The laser scanner on a robot vacuum is turned by a small motor beside it, through a round rubber belt. This is the motor's pulley. Heights are from the motor's mounting face.

- Shaft: 2 mm, with a 0.4 mm flat from 2.0 up to its end at 7.5.
- Belt: 1.5 mm round cord, its middle at 5.5.
- Driven wheel: pitch diameter 56, to turn at 330 rpm with 3 mN m. The motor does 2,400 rpm unloaded and should run at about 70% of that.
- Two motor screws, 8.5 from the axis: heads 4 across, tops at 3.4.
- Mounting plate up to 1.8; a cover's stop at 7.9; side walls 11 from the axis.
- No fastener or glue; 300,000 a year.

Seventy per cent of 2,400 is 1,680 rpm, so the pitch diameter is 56 × 330/1,680 = 11 mm. The load is small: 3 mN m at the driven wheel is 0.003/0.028 = 0.11 N of belt pull.

Acetal moulds accurately at this size and grips a shaft without cracking. The bore is 1.97 mm with a matching flat, so it presses on and can't slip round. It grips 5.5 mm of shaft, right up to the end.

The rim is 13 mm across and starts at 3.5, just over the screw heads. Below it only a 4.4 mm hub goes on down between them to where the shaft's flat begins.

The groove is 1.75 mm deep, so the cord lies wholly inside it. It opens from 1.2 mm at its floor to 2.4 at the rim, which guides the belt in. Two mould jaws close round it.

The model, in FreeCAD:

```python
"""Scanner pulley. Heights here are from the floor under the robot; the motor's mounting face is at SCANNER_Z."""

import math
import FreeCAD as App
import Part
from FreeCAD import Vector

FINE_DRAFT = 0.6
SCANNER_Z = 63.5
BELT_Z = 69
BELT_CORD = 1.5
PULLEY_PITCH_D = 11
SCANNER_MOTOR = (24.4, 12.3, 6, 1.2, 17, 2, 2, 7.5)  # size 300
SHAFT_FLAT = 0.4


def lean(height, draft=FINE_DRAFT):
    """How far a drafted wall leans over its height."""
    return height * math.tan(math.radians(draft))


def turned(*points):
    """Revolves an outline of (radius, z) about an upright axis."""
    outline = [Vector(x, 0, z) for x, z in points]
    face = Part.Face(Part.makePolygon(outline + outline[:1]))
    return face.revolve(Vector(0, 0, 0), Vector(0, 0, 1), 360)


def flatted(d, z0, z1):
    bore = Part.makeCylinder(d / 2, z1 - z0, Vector(0, 0, z0))
    flat = Part.makeBox(d, 2 * d, z1 - z0, Vector(d / 2 - SHAFT_FLAT, -d, z0))
    return bore.cut(flat)


def on_shoulder(body, motor, z0, z1, face=0):
    """A hub from z0 down to where the flat of the motor's shaft ends, and the flatted bore up to z1."""
    shoulder = face + motor[3] + 0.8
    high = z0 - shoulder
    hub_r = (motor[6] + 2.4) / 2
    hub = Part.makeCone(hub_r, hub_r - lean(high), high, Vector(0, 0, z0), Vector(0, 0, -1))
    return body.fuse(hub).removeSplitter().cut(flatted(motor[6] - 0.03, shoulder, z1))


def belt_groove(pitch_d, r):
    """From the lower flank's edge to the upper one's."""
    floor = pitch_d / 2 - BELT_CORD / 2
    return [(r, BELT_Z - 1.2), (floor, BELT_Z - 0.6), (floor, BELT_Z + 0.6), (r, BELT_Z + 1.2)]


r = PULLEY_PITCH_D / 2 + 1
pulley = turned((0, BELT_Z - 2), (r, BELT_Z - 2), *belt_groove(PULLEY_PITCH_D, r), (r, BELT_Z + 2), (0, BELT_Z + 2))
pulley = on_shoulder(pulley, SCANNER_MOTOR, BELT_Z - 2, BELT_Z + 2, SCANNER_Z)

result = pulley
Part.show(result)
```
